The front wall of a jewelry box's lid needs a soft covering on its rim and inner face. Jewelry and fingers touch it. The shut lid's wooden rim sits 1.6 mm above the base's, which gets a covering 0.6 mm thick, and 0.4 mm must stay free between the two coverings.

The bare wall is 12 mm thick, and the lid's core is 238.6 mm long outside. From the rim to the top panel is 27.8 mm. The rim's inner edge is rounded to 1 mm, and the core's upright corners to 1.5 mm. Hide outside will cover a cut edge that ends at the outer face, and a padded panel 13 mm thick will hide one at the top panel.

The side walls, also 12 mm thick, get coverings 0.6 mm thick, and no wood may show where they meet this one. In the middle, a brass finger tab 53 mm wide lies right across the rim in a seat 53.4 mm wide and 1 mm deep in the wood. We build 300 lids a year.

Suede, 0.6 mm thick, is soft enough for jewelry and thin enough to fold over the rim in one piece. It starts at the outer face, crosses the rim, turns over the rounded edge and runs down to the top panel. Both raw edges end where hide or padding covers them.

On the rim, each end is mitred at 45 degrees to meet the side covering. Down the inner corner the two press together by 0.2 mm, so no wood shows if a cut is slightly short. The mitres run on at 45 degrees over the rounded edge, to 12.4 mm from the outer faces. If they left that line where the rounding begins, 11 mm in, to reach 12.4 mm already at the wall's inner face, a slit would open to about 0.5 mm at the wood's inner corner. Before the dies are made, the designer of the side linings is asked to run their mitres on to 12.4 mm too, or half of that slit stays.

The tab needs the wood under it, so a window 53.4 mm wide goes right across the rim and 1 mm down the inner face, level with the floor of its seat. Below the window the suede is continuous, which keeps the lining in one piece.

A steel-rule die cuts the mitres and the window flat. The suede is then folded over a form and glued to the wall.

CAD program (CadQuery, mm):

```python
"""Lid front lining, drawn rim up: z = 0 is the wooden rim, y = 0 the wall's outer face."""

import cadquery as cq

LENGTH = 241
DEPTH = 199
BASE_HEIGHT = 66
HEIGHT, GAP = 102, 0.4  # shut, and between the shut rims
HIDE, SUEDE, WALL = 1.2, 0.6, 12
PANEL = 6  # floor and top
CORNER, FOLD = 1.5, 1  # rounds on the wood, under the hide and under the suede
PLAY = 0.2
BUTT = WALL + SUEDE - PLAY  # where two linings press together in a corner
CORE_L, CORE_D = LENGTH - 2 * HIDE, DEPTH - 2 * HIDE
LID_WALL = HEIGHT - BASE_HEIGHT - GAP - SUEDE - HIDE
TAB_W = 53
TAB = 2
TAB_NOTCH = TAB - GAP  # in hide and suede


def lining_plan(height):
    """Mitred at the corners, right over the rounded edge."""
    half, reach = CORE_L / 2, WALL + SUEDE
    end = [(half, 0), (half - BUTT, BUTT), (half - BUTT, reach)]
    core = (
        cq.Workplane("XY")
        .box(CORE_L, CORE_D, 2 * height, centered=(True, False, True))
        .edges("|Z")
        .fillet(CORNER)
    )
    return (
        cq.Workplane("XY")
        .polyline(end + [(-x, y) for x, y in end[::-1]])
        .close()
        .extrude(height, both=True)
        .intersect(core)
    )


height = LID_WALL
reach = WALL + SUEDE

# suede over the rim and down the inside of the wall
lining = (
    cq.Workplane("YZ")
    .moveTo(0, 0)
    .lineTo(WALL - FOLD, 0)
    .tangentArcPoint((WALL, -FOLD), relative=False)
    .lineTo(WALL, PANEL - height)
    .lineTo(reach, PANEL - height)
    .lineTo(reach, -FOLD)
    .tangentArcPoint((WALL - FOLD, SUEDE), relative=False)
    .lineTo(0, SUEDE)
    .close()
    .extrude(CORE_L / 2, both=True)
    .intersect(lining_plan(height))
)

notch = (
    cq.Workplane("XY", origin=(0, 0, SUEDE - TAB_NOTCH))
    .box(TAB_W + 2 * PLAY, 2 * WALL, TAB_NOTCH, centered=(True, False, False))
)

result = lining.cut(notch)
```
